This wall closes the valve bay at the back of a polypropylene wet bench and holds its pipe connections. Positions are in mm from the cabinet's left face, then from the floor.

- Side walls: inner faces at 10 and 1790, with seats 2 deep for this wall's edges.
- Height: from 30 up to the upper wall's edge at 900.
- Flush hatches, corner radius 10: 951 x 486 about (1240, 455); 476 x 336 about (290, 470).
- Unions M30 x 2: (125, 690), (125, 250), (270, 250), (600, 690), (600, 592), (600, 492). Air union M16 x 1.5: (1748, 518).
- Drain pipes: 50 at (420, 145.5), 75 at (680, 158.5).
- Frame plates behind, tapped M6: 30, 100 and 170 from each side at 90 high; 30 and 68 at 50 high.

Dilute hydrofluoric acid may drip on it. Keep it light. Twelve a year.

The bench's pipe connections pass this plate, so it is mostly a pattern of openings in the right places.

It is polypropylene, which stands drips of the acid and welds to the walls around it. A laser cuts the outline and openings from flat sheet without tooling; drilling and tapping follow.

- **Outline:** 1784 x 870. The width reaches 2 mm into each side wall's seat, so the plate finds its own place before welding.
- **Thickness:** 10 mm. That gives the M30 x 2 unions five turns of thread and leaves 6 mm under the countersunk M6 heads. The plate weighs about 8 kg; 15 mm would add 4 kg.
- **Hatch openings:** 955 x 490 and 480 x 340 with 12 mm corners, 2 mm clear all round the hatches.
- **Unions:** tapped straight into the plate, so they need no nuts inside.
- **Drains:** the holes are 51 and 76 mm, 1 mm over the pipes' nominal sizes. Plastic pipe can be 0.5 and 0.7 mm over 50 and 75, so a plate with holes of just those sizes wouldn't slide over it. The largest pipes still have 0.5 and 0.3 mm of play; the weld round each pipe closes the gap.
- **Skirt:** ten countersunk holes match the frame's threads and keep the heads flush.

The model, in build123d:

```python
"""Rear lower wall."""

from build123d import *

WIDTH = 1800
WALL = 10
SKIRT_Z = 30
SEAM_Z = 900
LEFT = WALL
RIGHT = WIDTH - WALL
REBATE = 2
SPAN = (LEFT - REBATE, RIGHT + REBATE)
SKIRT_PATTERN = [(30, 90), (100, 90), (170, 90), (30, 50), (68, 50)]  # from the corner, above the floor
FACE_SKIRT_HOLES = [(y, z) for d, z in SKIRT_PATTERN for y in (d, WIDTH - d)]
WIDE_HATCH = (955, 490)
REAR_HATCH_AT = (1240, 455)
ACID_HATCH, ACID_HATCH_AT = (480, 340), (290, 470)  # in the rear wall, straight behind the acid valves
HATCH_R = 12
DRAIN_D = 50
DRAIN_AT = (420, 145.5)
RINSE_DRAIN_D, RINSE_DRAIN_AT = 75, (680, 158.5)  # DN65 pipe, for 110 L/min of overflow and spray
DRAIN_PLAY = 1  # plastic pipe can be 0.7 over its nominal size
BATH_Y = 270
RINSER_Y = (710, 1135)
TANK_Z = 480
WATER = (-267, 90, 12)
PUMP_Y = 125
FILL_Y = (125, 345)
UPPER_ROW, GAS_ROW, LOWER_ROW, DRAIN_ROW = 690, 592, TANK_Z + WATER[2], 250
INLET_Y = 600
AIR_INLET_AT = (1748, 518)
GUN_Y = 1754
VALVES_AT = [(FILL_Y[0], UPPER_ROW), (BATH_Y, DRAIN_ROW), (PUMP_Y, DRAIN_ROW), (FILL_Y[1], UPPER_ROW), (GUN_Y, UPPER_ROW),
             *[(y, z) for z in (UPPER_ROW, GAS_ROW, LOWER_ROW) for y in RINSER_Y]]  # acid, bath drain, loop drain, bath water, gun, sprays, bubblers, fills
UNIONS_AT = [*VALVES_AT[:3], *[(INLET_Y, z) for z in (UPPER_ROW, GAS_ROW, LOWER_ROW)]]
CLEAR = {3: 3.4, 4: 4.5, 5: 5.5, 6: 6.6, 8: 9}
SUNK_HEAD = 2.24
CUT = Mode.SUBTRACT
LOW = (Align.CENTER, Align.CENTER, Align.MIN)
Z = Vector(0, 0, 1)


def rect(u0, u1, v0, v1, r=0, mode=Mode.ADD):
    """A rectangle between limits, in the open sketch."""
    window(((u0 + u1) / 2, (v0 + v1) / 2), (abs(u1 - u0), abs(v1 - v0)), r, mode=mode)


def window(at, size, r=0, grow=0, mode=CUT):
    """A rectangle about a middle, grown all round, in the open sketch."""
    with Locations(at):
        if r:
            RectangleRounded(size[0] + 2 * grow, size[1] + 2 * grow, r, mode=mode)
        else:
            Rectangle(size[0] + 2 * grow, size[1] + 2 * grow, mode=mode)


def circles(d, points=((0, 0),), mode=CUT):
    with Locations(*points):
        Circle(d / 2, mode=mode)


def drill(d, depth, way, points, mode=CUT):
    """Holes from the points along any direction; pins with Mode.ADD."""
    with Locations(*[Plane(origin=p, z_dir=way) for p in points]):
        Cylinder(d / 2, depth, align=LOW, mode=mode)


def countersink(m, depth, way, points):
    """Seats for ISO 10642 screws."""
    drill(CLEAR[m], depth, way, points)
    with Locations(*[Plane(origin=p, z_dir=way) for p in points]):
        Cone(SUNK_HEAD * m / 2, m / 2, (SUNK_HEAD - 1) * m / 2, align=LOW, mode=CUT)


def level(points, z):
    return [(u, v, z) for u, v in points]


with BuildPart() as p:
    with BuildSketch():
        rect(*SPAN, SKIRT_Z, SEAM_Z)
        window(REAR_HATCH_AT, WIDE_HATCH, HATCH_R)
        window(ACID_HATCH_AT, ACID_HATCH, HATCH_R)
        circles(DRAIN_D + DRAIN_PLAY, [DRAIN_AT])
        circles(RINSE_DRAIN_D + DRAIN_PLAY, [RINSE_DRAIN_AT])
        circles(30, UNIONS_AT)
        circles(16, [AIR_INLET_AT])
    extrude(amount=WALL)
    countersink(6, WALL, Z, level(FACE_SKIRT_HOLES, 0))

result = p.part
```
